This piece carries one rotor of a six-rotor drone; we need 18,000 a year. Measure from the hub's axis and the top face of its lower plate.

Root: between two plates 12 mm apart that end 97 mm out. M2.5 screws enter from both sides at 70 and 92 mm out, 12 mm either side of the centreline. The lower plate has 2.7 mm locating holes at 81 mm, 13.5 mm either side.

Motor: its seat is 275 mm out and 43.4 mm up, its axis leaning 8° inward. It has M3 holes in crossed pairs, 16 and 19 mm apart, a 9.4 mm spigot, and leads coming down 15 mm outboard. Thrust is 9.3 N, torque 0.16 N m. Blades pass 17 mm above the seat.

Below the motor goes a round controller board, 36.6 x 1.2 mm, its top 6.6 mm under the seat, shut in by a cover with four screws on an 18.7 mm radius. The board's edge is notched to a 3 mm radius about each screw. A 7 mm carbon tube, 155 mm long, will be glued in lengthwise to stiffen the arm and carry the lead.

Root, beam and pod are one injection moulding in PA6-GF30, since 18,000 a year repay the mould. It draws along the motor's axis with 0.75° draft, so everything opens up or down.

The beam has an 8.8 mm spine with a groove open below for the tube, and 22 pairs of triangular openings behind 1.2 mm outer walls. The four pairs next to the root keep a 1.4 mm floor. Where the tube ends, at the hub's edge, the nylon works alone, and the first pair of openings leaves it about 290 mm³: 9.3 N x 178 mm / 290 mm³ = 6 MPa.

The pod is 41 mm across with 2 mm walls and a 3 mm motor seat. Ribs stop the board from above, and four bosses take the cover's screws.

The root is cored out between its bosses to keep walls even. Its four 3.4 mm holes, for brass inserts, slant 8° to the pull and are drilled in a jig. The two locating pegs are coned so that they still leave the mould.

The part in FreeCAD (millimetres):

```python
"""Arm. Its origin is the middle of the motor seat, with x outward and z up the motor's leaning axis.

Places on the hub are given by their radius from its axis and their height above the ground, where the lower plate's top face lies at 241.6.
"""

import math
import FreeCAD as App
import Part
from FreeCAD import Vector

WHEELBASE = 550
LEAN = 8  # of pods and motors, toward the hub
SEAT_Z = 285  # motor seats above the ground
DRAFT = 0.75
HUB_Z, PLATE_T, ROOT_H = 240, 1.6, 12
ROOT_Z = HUB_Z + PLATE_T
DECK_Z = ROOT_Z + ROOT_H
ROOT_INNER, ROOT_OUTER, ROOT_SIDE = 70, 92, 12
ROOT_SCREWS = [(r, side * ROOT_SIDE) for r in (ROOT_INNER, ROOT_OUTER) for side in (-1, 1)]
INSERT_HOLE = 3.4
PEG_D, PEG_TIP, PEG_H, PEG_BOSS = 2.6, 1.8, 1.4, 4  # pegs that locate the arm in the lower plate
ROOT_PEGS = [(81, -13.5), (81, 13.5)]
ARM_END = -213
ARM_FLANK = [(-182, 16), (-160, 12.5), (-130, 10.3), (-95, 9), (-60, 8.6), (-38, 9), (-26, 10.5), (-13, 15.5)]
BELLY_START, BACK_START = 98, 110  # hub radii from which the beam's underside and its top rise
BEAM_END, BELLY_END, BELLY = -24, -28, (-100, -12.8)
SHOULDER = [(-170, 11), (-155, 7), (-135, 4.6), (-105, 4), (-75, 4), (-45, 4), (-28, 4.8), (-12, 6)]  # height of the flanks, to which the top slopes
RAIL_WALL, SPINE_W = 1.2, 8.8
CHANNEL_W, CHANNEL_ROOF, NECK_ROOF = 5.2, 3.8, 2.2  # the lead's ways through the root's end wall and into the pod
ROD_D = 7
ROD_L = 155
ROD_DEPTH = 4.75
ROD_START = -13
ROD_GLUE = 0.05
LATTICE_X, LATTICE_STEP, LATTICE_N, LATTICE_WIDE, LATTICE_NARROW = -178.5, 7.2, 22, 9, 1.4
LATTICE_BLIND, LATTICE_FLOOR = 4, 1.4  # the cells next to the root keep a floor
ROOT_WELL_X, ROOT_WELL, ROOT_BAY = -197, (28, 16), (12, 28)
POD_D, POD_H, POD_WALL, POD_EDGE, SEAT_T = 41, 8.5, 2, 1.5, 3
LUG_R, LUG_D, LUG_PILOT = 18.7, 5.4, 1.75
NECK_CORES, NECK_CORE_D = [(-21, -7.8), (-21, 7.8)], 3.8
PILOT_D = 9.4  # spigot under the motor
MOTOR_HOLES = [(pitch / 2, angle) for pitch, first in ((16, 45), (19, 135)) for angle in (first, first + 180)]  # 16 x 19 M3 motor cross
PHASE_SLOT_X = 14.5
PHASE_SLOT = (7, 10)
ESC_D = 36.6
ESC_T = 1.2
ESC_LIFT = 0.7
ESC_Z = ESC_LIFT - POD_H
ESC_RIBS = [side * angle for angle in (27, 90, 153) for side in (-1, 1)]
FEED_X = -12
DRAW = math.tan(math.radians(DRAFT))  # what a wall gives way per mm of height


def polar(radius, angle):
    return radius * math.cos(math.radians(angle)), radius * math.sin(math.radians(angle))


def spline(points):
    curve = Part.BSplineCurve()
    curve.interpolate([Vector(*p) for p in points])
    return curve


def drafted_disc(x, y, z, radius, height):
    """A disc that narrows from z on, upward or downward by the sign of its height."""
    length = abs(height)
    return Part.makeCone(radius, radius - length * DRAW, length, Vector(x, y, z), Vector(0, 0, height))


def drafted_block(points, radius, z, height):
    """A counter-clockwise polygon with rounded corners that narrows from z on."""
    sections = []
    for inset, level in ((0, z), (abs(height) * DRAW, z + height)):
        corners = []
        for before, here, after in zip(points[-1:] + points[:-1], points, points[1:] + points[:1]):
            a = Vector(here[0] - before[0], here[1] - before[1], 0).normalize()
            b = Vector(after[0] - here[0], after[1] - here[1], 0).normalize()
            side = 1 if a.cross(b).z > 0 else -1
            bend = (b - a).normalize()
            centre = Vector(here[0], here[1], level) + bend * (radius / math.cos(a.getAngle(b) / 2))
            reach = side * radius - inset
            corners.append((
                centre + Vector(a.y, -a.x, 0) * reach,
                centre - bend * (side * reach),
                centre + Vector(b.y, -b.x, 0) * reach,
            ))
        edges = []
        for corner, following in zip(corners, corners[1:] + corners[:1]):
            edges.append(Part.Arc(*corner).toShape())
            edges.append(Part.LineSegment(corner[2], following[0]).toShape())
        sections.append(Part.Wire(edges))
    return Part.makeLoft(sections, True, True)


ARM_ON_HUB = App.Placement(Vector(WHEELBASE / 2, 0, SEAT_Z), App.Rotation(Vector(0, 1, 0), -LEAN))
HUB_IN_ARM = ARM_ON_HUB.inverse()
HUB_AXIS = HUB_IN_ARM.Rotation.multVec(Vector(0, 0, 1))
LUGS = [polar(LUG_R, 45 + 90 * k) for k in range(4)]


def in_arm(radius, z):
    """A place on the hub, as x and z of the arm."""
    place = HUB_IN_ARM.multVec(Vector(radius, 0, z))
    return place.x, place.z


BACK_X, BACK_Z = in_arm(BACK_START, DECK_Z)
ARM_BACK = App.Placement(
    Vector(BACK_X, 0, BACK_Z),
    App.Rotation(Vector(0, 1, 0), math.degrees(math.atan2(BACK_Z, BEAM_END - BACK_X))),
)  # x runs along the beam's top
ARM_BELLY = Part.Arc(Vector(*in_arm(BELLY_START, ROOT_Z)), Vector(*BELLY), Vector(BELLY_END, -POD_H))  # drawn flat, with y for the height
ARM_SIDE = spline(ARM_FLANK)


def ordinate(curve, x):
    """The y at x of a curve that runs toward +x."""
    low, high = curve.FirstParameter, curve.LastParameter
    for _ in range(24):
        middle = (low + high) / 2
        low, high = (middle, high) if curve.value(middle).x < x else (low, middle)
    return curve.value(low).y


def arm_profile(beyond=10):
    """The arm from the side: a slab between the hub plates, a beam that tapers, and the pod."""
    inner = ROOT_INNER - beyond
    outline = Part.makePolygon([Vector(*p) for p in (
        (BELLY_END, -POD_H),
        (POD_D + beyond, -POD_H),
        (POD_D + beyond, 0),
        (BEAM_END, 0),
        (BACK_X, BACK_Z),
        in_arm(inner, DECK_Z),
        in_arm(inner, ROOT_Z),
        in_arm(BELLY_START, ROOT_Z),
    )])
    side = Part.Face(Part.Wire([ARM_BELLY.toShape()] + outline.Edges))
    return side.rotated(Vector(0, 0, 0), Vector(1, 0, 0), 90)


def arm_channel():
    """Open below: a notch for the lead in the root's end wall, the rod's groove, and the lead's way into the pod."""
    depth, seat = 2 * ROOT_H, ROD_D / 2 + ROD_GLUE
    flare = depth * DRAW

    def skirt(x, half, z):
        return [Vector(x, half, z), Vector(x, -half, z), Vector(x, -half - flare, z - depth), Vector(x, half + flare, z - depth)]

    first, last = [ARM_BACK.multVec(Vector(ROD_START + along, 0, -ROD_DEPTH)) for along in (-4, ROD_L + 0.4)]
    right, left, *foot = skirt(first.x, seat, first.z)
    arch = Part.Arc(right, first + Vector(0, 0, seat), left).toShape()
    groove = Part.Face(Part.Wire([arch] + Part.makePolygon([left, *foot, right]).Edges))
    channel = [groove.extrude(last - first)]
    for start, end, roof in ((ARM_END - 2, ARM_END + 4, in_arm(ROOT_INNER, DECK_Z)[1] - CHANNEL_ROOF), (BELLY_END, FEED_X, -NECK_ROOF)):
        points = skirt(start, CHANNEL_W / 2, roof)
        channel.append(Part.Face(Part.makePolygon(points + points[:1])).extrude(Vector(end - start, 0, 0)))
    return channel


def arm_shoulders():
    """What is cut away on both sides of the spine."""
    sections = []
    for x, flank in SHOULDER:
        crest = Vector(x, SPINE_W / 2 - 0.8, BACK_Z * (x - BEAM_END) / (BACK_X - BEAM_END))
        slope = Vector(x, ordinate(ARM_SIDE, x), ordinate(ARM_BELLY, x) + flank) - crest
        lap = Vector(slope).normalize() * 2
        inner, outer = crest - lap, crest + slope + lap
        sections.append(Part.makePolygon([inner, outer, Vector(x, outer.y, 5), Vector(x, inner.y, 5), inner]))
    shoulder = Part.makeLoft(sections, True, False, False, 8)
    return [shoulder, shoulder.mirror(Vector(0, 0, 0), Vector(0, 1, 0))]


def lattice_cell(k, depth):
    """The pair of three-cornered openings number k, which point inward and outward in turn."""
    x = LATTICE_X + k * LATTICE_STEP
    outer, inner = (LATTICE_WIDE, LATTICE_NARROW) if k % 2 == 0 else (LATTICE_NARROW, LATTICE_WIDE)
    points = [(x - inner / 2, SPINE_W / 2), (x + inner / 2, SPINE_W / 2)]
    points += [(u, ordinate(ARM_SIDE, u) - RAIL_WALL) for u in (x + outer / 2, x - outer / 2)]
    cell = drafted_block(points, 0.6, 0, -depth)
    if x - LATTICE_WIDE / 2 < BELLY_END < x + LATTICE_WIDE / 2:
        cell = cell.toNurbs()  # a rounded corner grazes the end of the belly's very flat arc
    return [cell, cell.mirror(Vector(0, 0, 0), Vector(0, 1, 0))]


def esc_rib():
    height = ESC_Z + ESC_T + SEAT_T
    sections = []
    for inset, z in ((0, -SEAT_T), (abs(height) * DRAW, height - SEAT_T)):
        u, v = 1 - inset, 0.8 - inset
        corners = [(-u, -v), (u, -v), (u, v), (-u, v), (-u, -v)]
        sections.append(Part.makePolygon([Vector(ESC_D / 2 + x, y, z) for x, y in corners]))
    return Part.makeLoft(sections, True, True)


def root_well(deep):
    """The root is cored out between its four bosses."""
    a, b = ROOT_WELL[0] / 2, ROOT_WELL[1] / 2
    c, d = ROOT_BAY[0] / 2, ROOT_BAY[1] / 2
    cross = [(a, -b), (a, b), (c, b), (c, d), (-c, d), (-c, b), (-a, b), (-a, -b), (-c, -b), (-c, -d), (c, -d), (c, -b)]
    well = drafted_block([(ROOT_WELL_X + x, y) for x, y in cross], 2.5, 0, -deep)
    bosses = [
        Part.makeCone(PEG_BOSS / 2, PEG_BOSS / 2 + deep * DRAW, deep, Vector(in_arm(r, ROOT_Z)[0], y, 0), Vector(0, 0, -1))
        for r, y in ROOT_PEGS
    ]
    return well.cut(bosses)


def arm_moulding():
    deep = 1.6 * ROOT_H
    plans = []
    for z in (-deep, 0):  # the beam's plan
        grow = -z * DRAW
        left, right = [spline([(x, side * (y + grow), z) for x, y in ARM_FLANK]).toShape() for side in (1, -1)]
        (start_x, start_y), (end_x, end_y) = ARM_FLANK[0], ARM_FLANK[-1]
        start_y, end_y = start_y + grow, end_y + grow
        tip = Part.LineSegment(Vector(end_x, end_y, z), Vector(end_x, -end_y, z)).toShape()
        root = Part.makePolygon([
            Vector(start_x, -start_y, z),
            Vector(ARM_END - grow, -start_y, z),
            Vector(ARM_END - grow, start_y, z),
            Vector(start_x, start_y, z),
        ])
        plans.append(Part.Wire([left, tip, right] + root.Edges))
    arm = Part.makeLoft(plans, True, True)
    side = arm_profile().translated(Vector(0, -POD_D, 0))
    arm = arm.common(side.extrude(Vector(0, 2 * POD_D, 0)))
    arm = arm.cut(arm_shoulders())

    pod = Part.makeCone(POD_D / 2, POD_D / 2 - 0.3, POD_H, Vector(0, 0, -POD_H))
    pod = pod.makeFillet(POD_EDGE, [e for e in pod.Edges if e.CenterOfMass.z > -0.1])
    arm = arm.fuse(pod).removeSplitter()
    # room for the speed controller
    arm = arm.cut(drafted_disc(0, 0, -POD_H, POD_D / 2 - POD_WALL, POD_H - SEAT_T))
    # bosses for the cover's screws
    arm = arm.fuse([drafted_disc(x, y, -POD_H, LUG_D / 2, POD_H - POD_EDGE) for x, y in LUGS]).removeSplitter()
    # their inner sides draw the other way
    within = drafted_disc(0, 0, -SEAT_T, (POD_D - POD_WALL) / 2, SEAT_T - POD_H)
    arm = arm.fuse([drafted_disc(x, y, -SEAT_T, LUG_D / 2 + 0.15, SEAT_T - POD_H).common(within) for x, y in LUGS]).removeSplitter()
    # ribs that the board lies against
    rib = esc_rib()
    arm = arm.fuse([rib.rotated(Vector(0, 0, 0), Vector(0, 0, 1), angle) for angle in ESC_RIBS]).removeSplitter()

    # motor screws, spigot and leads
    seat = [drafted_disc(*polar(*hole), 0, 1.7, -SEAT_T) for hole in MOTOR_HOLES]
    seat.append(drafted_disc(0, 0, 0, PILOT_D / 2 + 0.15, -SEAT_T))
    u, v = PHASE_SLOT[0] / 2, PHASE_SLOT[1] / 2
    slot = [(PHASE_SLOT_X + x, y) for x, y in ((-u, -v), (u, -v), (u, v), (-u, v))]
    seat.append(drafted_block(slot, 2, 0, -SEAT_T))
    arm = arm.cut(seat)
    arm = arm.cut([Part.makeCylinder(LUG_PILOT / 2, POD_H - SEAT_T, Vector(x, y, -POD_H)) for x, y in LUGS])
    # the neck is cored from below
    arm = arm.cut([drafted_disc(x, y, -POD_H, NECK_CORE_D / 2, POD_H - SEAT_T - 1) for x, y in NECK_CORES])
    arm = arm.cut(root_well(deep))

    cells = []
    for k in range(LATTICE_N):
        floor = ordinate(ARM_BELLY, LATTICE_X + k * LATTICE_STEP + LATTICE_WIDE / 2) + LATTICE_FLOOR
        cells += lattice_cell(k, -floor if k < LATTICE_BLIND else deep)
    arm = arm.cut(cells)
    arm = arm.cut(arm_channel())

    # Coned, so that each peg finds its hole and leaves a mould that draws at a slant to it.
    pegs = [Part.makeCone(PEG_D / 2, PEG_TIP / 2, PEG_H, HUB_IN_ARM.multVec(Vector(r, y, ROOT_Z)), HUB_AXIS * -1) for r, y in ROOT_PEGS]
    return arm.fuse(pegs).removeSplitter()


screws = [Part.makeCylinder(INSERT_HOLE / 2, ROOT_H + 2, HUB_IN_ARM.multVec(Vector(r, y, ROOT_Z - 1)), HUB_AXIS) for r, y in ROOT_SCREWS]

result = arm_moulding().cut(screws)
Part.show(result)
```
